In a robot's arm, this link turns with the upper arm's yaw spindle and carries the elbow's motor unit.

Datum: where the elbow axis (x) crosses the arm's centre line; z up the arm, y to the back.
- **Spindle:** flange 33 mm across, face at z = 94.5, with a 9 mm centring bore and four M4 threads on a 25 mm circle, at 45° to x. The fixed housing above it starts at z = 101.5. The upper arm's fixed shell, 94 mm outside and 90.4 mm inside, ends at z = 68.
- **Elbow unit:** its top face is at z = 66, within a 68 mm circle. It has two 4.8 mm pegs at y = ±26, and 3.5 mm screws for plastic at x = ±9, y = ±26.
- **Cloth sleeve:** needs an edge of 114 × 101 mm to lie on, centred at z = 60 and tilted 7.5° up to the front. The forearm folds up in front.
- **Cables:** seven flat leads, each of three cores side by side and 4.5 × 1.5 mm, pass at x = −40.5.
- **Load:** 17.7 N m about x at stall, 15.5 N m of twist.
- 20 a year.

Two bolted joints face each other 28.5 mm apart, and a short tube is the stiffest way between them. Mine is 41.4 mm outside and 37 mm inside. At 17.7 N m it sees 7 MPa, where sintered PA12 holds about 48.

The tube is open below, so a driver reaches the four M4 screws before the elbow unit goes on. They sit countersunk in a 6 mm floor, and an 8.8 mm pilot centres the spindle. A low rim round the floor stops 4 mm short of the fixed housing.

At the bottom a 4 mm plate carries four screw bosses and two peg holes of 5.2 mm. The stall torque pulls 340 N on each side, at y = ±26, only 5 mm outside the tube.

The sleeve's edge is a 3 mm plate on a short skirt round the elbow unit's top. Its front is cut away beyond 28 mm so that the forearm can fold, and a 14 mm hole passes the leads. Printing makes all this in one piece.

The part in build123d (millimetres):

```python
"""Elbow frame."""

import math
from functools import cache
from build123d import *

UPPER_ARM = 254
ELBOW_BEND = 15
LIGHT_WALL = 2.2
SLIP = 0.2  # a side, between printed pieces
LEAD_IN = 0.5
M4_CLEAR = 4.5
M4_SINK = 9.0
BIG_PILOT = 2.7
BEARING_W = 7
FLANGE_Z = -66
FLANGE_D = 68
FLANGE_HOLES, FLANGE_PEGS, PEG_D = [(u, v) for u in (-9, 9) for v in (-26, 26)], [(0, -26), (0, 26)], 4.8
YAW_DECK = -114.5
YAW_SPAN = 25
YAW_NOSE_D = 35
YAW_BEARINGS = (YAW_DECK - BEARING_W, YAW_DECK - BEARING_W - YAW_SPAN)
CABLE_HOLE = 14
SPINDLE_FLANGE = 6
SPINDLE_PCD = 25
SPINDLE_BORE = 9
YAW_FLOOR = YAW_BEARINGS[1] - 1 - SPINDLE_FLANGE  # the turning link's face
HUB_GRIP = 6
ARM_DROP = 6  # the origin lies this far below the shoulder's roll axis, from which UPPER_ARM counts
HEM_OUT = 59
HEM_T = 3
HEM_SIZE = (114, 101, 49)
ADD = Mode.ADD
CUT = Mode.SUBTRACT
UP, DOWN = (0, 0, 1), (0, 0, -1)


def polar(radius, angles):
    return [(radius * math.cos(math.radians(a)), radius * math.sin(math.radians(a))) for a in angles]


def block(x, y, z, mode=ADD, at=Location()):
    """A box between two values on each axis."""
    with Locations(at * Pos(sum(x) / 2, sum(y) / 2, sum(z) / 2)):
        Box(abs(x[1] - x[0]), abs(y[1] - y[0]), abs(z[1] - z[0]), mode=mode)


def rods(d, spots, way, length, mode=ADD, at=Location()):
    """Round bosses that run from the spots along way."""
    with Locations(*[at * Plane(p, z_dir=way).location for p in spots]):
        Cylinder(d / 2, length, align=(Align.CENTER, Align.CENTER, Align.MIN), mode=mode)


def holes(d, spots, way, depth, sink=0, at=Location()):
    """Holes from the spots along way, countersunk at 90 degrees to the diameter sink."""
    rods(d, spots, way, depth, CUT, at)
    if sink:
        with Locations(*[at * Plane(p, z_dir=way).location for p in spots]):
            Cone(sink / 2, d / 2, (sink - d) / 2, align=(Align.CENTER, Align.CENTER, Align.MIN), mode=CUT)


def slab(width, depth, radius, plane, thickness, mode=ADD):
    """A rounded rectangle on the plane, extruded along its normal."""
    with BuildSketch(plane) as sketch:
        RectangleRounded(width, depth, radius)
    extrude(sketch.sketch, amount=thickness, mode=mode)


def turned(outline, mode=ADD):
    """An outline of (radius, z) revolved about z."""
    with BuildSketch(Plane.XZ) as sketch:
        with BuildLine():
            Polyline(*outline, close=True)
        make_face()
    revolve(sketch.sketch, Axis.Z, mode=mode)


def on(spots, z):
    return [(x, y, z) for x, y in spots]


DIAGONAL = (45, 135, 225, 315)
SPINDLE_SCREWS = polar(SPINDLE_PCD / 2, DIAGONAL)


def flange_holes(at, depth=10):
    holes(BIG_PILOT, on(FLANGE_HOLES, FLANGE_Z), DOWN, depth, at=at)
    holes(PEG_D + 2 * SLIP, on(FLANGE_PEGS, FLANGE_Z), DOWN, 4, at=at)


def flange_bosses(at):
    """Bosses for the elbow unit's screws, drawn upside down: ELBOW_HINGE turns them over."""
    rods(9, on(FLANGE_HOLES, FLANGE_Z), DOWN, 10, at=at)
    flange_holes(at)


CUP_R = YAW_NOSE_D / 2 + 1


def yaw_cup(wall, top):
    """A low cup round the spindle's flange, with the spindle's pilot and screws in its floor."""
    under = YAW_FLOOR - HUB_GRIP
    turned([(0, under), (CUP_R + wall, under), (CUP_R + wall, top), (CUP_R, top), (CUP_R, YAW_FLOOR), (0, YAW_FLOOR)])
    pilot = (SPINDLE_BORE - SLIP) / 2
    turned([(0, YAW_FLOOR), (pilot, YAW_FLOOR), (pilot, YAW_FLOOR + 3 - LEAD_IN), (pilot - LEAD_IN, YAW_FLOOR + 3), (0, YAW_FLOOR + 3)])
    holes(M4_CLEAR, on(SPINDLE_SCREWS, under), UP, HUB_GRIP, M4_SINK)


ELBOW_HINGE = Rot(180, 0, 0)  # the servo stands above the axis
SLEEVE_PLACE = Rot(-ELBOW_BEND / 2, 0, 0) * Pos(0, -HEM_OUT * math.tan(math.radians(ELBOW_BEND / 2)), 0)  # from the elbow, on the upper arm
ELBOW_CABLE = -40.5


def hem_plate(at):
    """A light plate that carries the elbow sleeve's hem."""
    slab(*HEM_SIZE, Plane(at), HEM_T)
    block((-60, 60), (-60, -28), (0, HEM_T), CUT, at)  # the elbow folds here


@cache
def make_elbow_frame():
    """The origin is 248 above the elbow axis, with the brief's directions: the spindle's cup is above, the elbow unit's plate below."""
    elbow, flange, room = Pos(0, 0, ARM_DROP - UPPER_ARM), ARM_DROP - UPPER_ARM - FLANGE_Z, FLANGE_D / 2 + 0.5
    hem = elbow * SLEEVE_PLACE * Pos(0, 0, HEM_OUT)
    with BuildPart() as frame:
        rods(2 * (room + 2), [(0, 0, flange + 4)], DOWN, 20)
        block((-60, 60), (-60, 60), (-20, 0), CUT, hem)
        hem_plate(hem)
        holes(2 * room, [(0, 0, flange)], DOWN, 20)
        holes(CABLE_HOLE, [(ELBOW_CABLE, 0, 0)], UP, 14, at=hem)
        rods(2 * (CUP_R + LIGHT_WALL), [(0, 0, flange)], UP, YAW_FLOOR - HUB_GRIP - flange)
        holes(2 * CUP_R, [(0, 0, flange)], UP, YAW_FLOOR - HUB_GRIP - flange)
        flange_bosses(elbow * ELBOW_HINGE)
        yaw_cup(LIGHT_WALL, YAW_FLOOR + 3)
    return frame.part


result = make_elbow_frame()
```
